Two sliding tongues lock a breaker truck's front beam into its cubicle, and each runs through two of these guides. The beam is a channel open to the rear, with inside corners of 2.5 mm radius. Its inside runs from y −0.5 to 27 and from z 8.5 to 43.5 (y rearward from the front cover, z up with the rails at 4).

From the centre, the guides are centred at x ±134.5 and ±320.5. The tongue is 6 mm thick and 18 mm high, at y 7 to 13 and z 23 to 41. At the inner guides only its 8 mm high tail passes, inside a spring 13.5 mm in diameter that presses on the guide with up to 28 N.

On the right a second slide, 16 × 4 mm, passes along the channel's floor at y 6 to 22.

If racking jams, the tongue's end is pushed along y with 3.35 kN at x 331.5. Make all four alike: 6,000 a year.

Each guide is a cross wall in the channel: a flat plate of 3 mm mild steel, laser-cut, 27.5 × 35 mm. It touches web and both flanges, is welded there, and is zinc-plated with the beam. Its two front corners are rounded to 3 mm to clear the channel's bends.

The slot is 6.5 × 18.5 mm, which gives the tongue 0.25 mm on every side. It is also narrow enough for the 13.5 mm spring to bear on the plate in front of it and behind it, so the inner guides need no separate seat.

The outer guide is loaded hardest. The tongue levers on the inner one, so it takes 3.35 × 197/186 = 3.55 kN. On 18 × 3 mm that is 66 MPa, well within what mild steel bears.

A notch of 16.4 × 4.3 mm in the lower edge lets the second slide through. Only the right-hand pair needs it, but with it in all four there is one part to cut and stock.

The part in build123d (millimetres):

```python
"""Tongue guide, drawn lying flat: x here is the brief's y, y is its z, both from the same datum, and z is the plate's thickness."""

from build123d import *

SLOT_PLAY = 0.25
SCREW_Z = 26
BEAM_FRONT = -3
BEAM_D = 30
BEAM_H = 40
BEAM_T = 2.5
BEAM_WEB = BEAM_FRONT + BEAM_T
GUIDE_T = 3
TONGUE_Y = 7
TONGUE_Z = 32
TONGUE_H = 18
TONGUE_T = 6
EARTHING_Y = 14
EARTHING_Z = SCREW_Z - BEAM_H / 2 + BEAM_T
EARTHING_W = 16
EARTHING_T = 4


def outline(*corners):
    """A polygon; a third number rounds that corner."""
    with BuildSketch() as sketch:
        Polygon(*[c[:2] for c in corners], align=None)
        for c in corners:
            if len(c) == 3:
                fillet(sketch.vertices().sort_by_distance((c[0], c[1], 0))[0], c[2])
    return sketch.sketch


def oblong(u0, u1, v0, v1, radius=None):
    return outline(*[c + (radius,) * bool(radius) for c in ((u0, v0), (u1, v0), (u1, v1), (u0, v1))])


def plate(blank, t, *cuts):
    """A flat piece on z = 0, with its holes and windows."""
    with BuildPart() as piece:
        extrude(blank, t)
        for cut in cuts:
            extrude(cut, t, mode=Mode.SUBTRACT)
    return piece.part


def slideway(x0, x1, y0, y1):
    return oblong(x0 - SLOT_PLAY, x1 + SLOT_PLAY, y0 - SLOT_PLAY, y1 + SLOT_PLAY)


h = BEAM_H / 2 - BEAM_T
blank = outline((BEAM_WEB, SCREW_Z - h, 3), (BEAM_FRONT + BEAM_D, SCREW_Z - h), (BEAM_FRONT + BEAM_D, SCREW_Z + h), (BEAM_WEB, SCREW_Z + h, 3))
notch = oblong(EARTHING_Y - EARTHING_W / 2 - 0.2, EARTHING_Y + EARTHING_W / 2 + 0.2, EARTHING_Z, EARTHING_Z + EARTHING_T + 0.3)

result = plate(blank, GUIDE_T, notch, slideway(TONGUE_Y, TONGUE_Y + TONGUE_T, TONGUE_Z - TONGUE_H / 2, TONGUE_Z + TONGUE_H / 2))
```
